A moving gantry bridge carries a cable chain along its back. This part supports the chain and takes the end of a second one.

- Datum: midway between the bridge's two uprights, on their top edges, at their front faces; x to the right, y to the rear.
- The uprights are 96 mm wide and 10 mm thick, centred at x = ±360. Each has M5 threads in its top, 36 mm either side of its centre, at y = 5.
- A beam in front of y = 0 rises 3 mm above the tops.
- The upper chain, 62 mm wide, lies along y = 56 as far as x = 400. Its fixed end takes M4 screws from above at x = -332, y = 41 and 71.
- The lower chain's end hangs at x = -459 and -429, y = 82, on M4 screws from below. Its cables rise in front of y = 70.
- Chain and cables: 2 kg.
- 60 a year.

The chain needs a floor, but a flat 2 mm strip would sag about 5 mm under 20 N between the uprights, 624 mm apart. A 20 mm flange along the rear edge brings that to about 0.1 mm and keeps the chain from wandering off.

The tray is 907 mm long and 94.5 mm deep. Its front edge starts 0.5 mm behind the uprights' front faces, so it clears the beam that stands higher than they do. At the left end a notch 69 mm wide lets the cables rise from the lower chain into the upper one; the strip left behind it carries the lower chain's end.

Four 5.5 mm holes take the upright screws. The chain ends use pressed-in M4 nuts, because 2 mm of sheet holds too few turns of thread. Laser-cut and folded DC01, zinc plated.

The model, in build123d:

```python
"""X chain tray. x and z start at the brief's datum; y = 0 lies 25 mm behind it, so the uprights' front faces are at y = -25."""

from build123d import *

CARRIAGE_W = 96
CARRIAGE_Z = 66
TABLE_Y = 36
FOOT_RISE = 12
SPAN = 720
SUPPORT_T = 12
SUPPORT_Z = 1040
Y_NOW = -55
PLATE_T = 10
UPRIGHT_BACK = 30
UPRIGHT_H = 76
BRIDGE_PLATE_Z = SUPPORT_Z + FOOT_RISE + CARRIAGE_Z
BRIDGE_Y = Y_NOW + UPRIGHT_BACK
LINK_H = 35
LINK_W = 62
ANCHOR_X, ANCHOR_PITCH, TRAY_T = 28, 30, 2
X_TRAY_Z = BRIDGE_PLATE_Z + PLATE_T + UPRIGHT_H
X_CHAIN_START = (-304, 31, X_TRAY_Z + TRAY_T + LINK_H / 2)
Y_CHAIN_START = (-444, -405, SUPPORT_Z - SUPPORT_T + LINK_H / 2)
Y_CHAIN_END = (Y_CHAIN_START[0], 85, X_TRAY_Z - LINK_H / 2)
CLEAR = {3: 3.4, 4: 4.5, 5: 5.5, 6: 6.6, 8: 9}  # ISO 273
CLINCH_HOLE = {4: 5.4, 5: 6.4}
X, Y, Z = Vector(1, 0, 0), Vector(0, 1, 0), Vector(0, 0, 1)
BOTH = (-1, 1)
CUT = Mode.SUBTRACT
STANDING = (Align.CENTER, Align.CENTER, Align.MIN)


def at(point, z=Z, x=None):
    """A place: its origin, and the ways of its z and x."""
    return Location(Plane(point, (Y if abs(z.X) > 0.9 else X) if x is None else x, z))


def corners(a, b):
    return [(i * a, j * b) for i in BOTH for j in BOTH]


def pad(xs, ys, zs, mode=Mode.ADD):
    with Locations((sum(xs) / 2, sum(ys) / 2, sum(zs) / 2)):
        Box(abs(xs[1] - xs[0]), abs(ys[1] - ys[0]), abs(zs[1] - zs[0]), mode=mode)


def bosses(d, length, way, points, mode=Mode.ADD):
    with Locations(*[at(p, way) for p in points]):
        Cylinder(d / 2, length, align=STANDING, mode=mode)


def holes(d, depth, way, points):
    bosses(d, depth, way, points, CUT)


def plate(xs, ys, z, t, radius=0):
    with BuildSketch(Plane.XY.offset(z)) as outline:
        with Locations((sum(xs) / 2, sum(ys) / 2)):
            Rectangle(xs[1] - xs[0], ys[1] - ys[0])
        if radius:
            fillet(outline.vertices(), radius)
    extrude(outline.sketch, t)


def centred(size, middle=0):
    return middle - size / 2, middle + size / 2


def flange(middle, length, out, up, height, t):
    """A square bend of inside radius t. It starts at middle, on the sheet's outer face, runs out and turns up to height."""
    with BuildSketch(Plane(middle, out, out.cross(up))) as section:
        with Locations((0, 2 * t)):
            Circle(2 * t)
            Circle(t, mode=CUT)
        Rectangle(2 * t, 2 * t, align=Align.MIN, mode=Mode.INTERSECT)
        with Locations((t, 2 * t)):
            Rectangle(t, height - 2 * t, align=Align.MIN)
    extrude(section.sketch, length / 2, both=True)


Y_END_SCREWS = [(x, Y_CHAIN_END[1] - ANCHOR_X) for x in centred(ANCHOR_PITCH, Y_CHAIN_END[0])]
X_START_SCREWS = [(X_CHAIN_START[0] - ANCHOR_X, y) for y in centred(ANCHOR_PITCH, X_CHAIN_START[1])]
X_TRAY_SCREWS = [(a + b, BRIDGE_Y + PLATE_T / 2) for a, b in corners(SPAN / 2, TABLE_Y)]

xs, back = (Y_CHAIN_START[0] - LINK_W / 2 - 2, 430), X_CHAIN_START[1] + LINK_W / 2 + 4
with BuildPart() as part:
    plate(xs, (BRIDGE_Y + 0.5, back), 0, TRAY_T)
    flange((sum(xs) / 2, back, 0), xs[1] - xs[0], Y, Z, 20, TRAY_T)
    pad((xs[0], -SPAN / 2 - CARRIAGE_W / 2), (BRIDGE_Y, Y_CHAIN_END[1] - 40), (0, TRAY_T), CUT)  # the cables rise here
    holes(CLEAR[5], TRAY_T, Z, [(x, y, 0) for x, y in X_TRAY_SCREWS])
    holes(CLINCH_HOLE[4], TRAY_T, Z, [(x, y, 0) for x, y in X_START_SCREWS + Y_END_SCREWS])

result = part.part
```
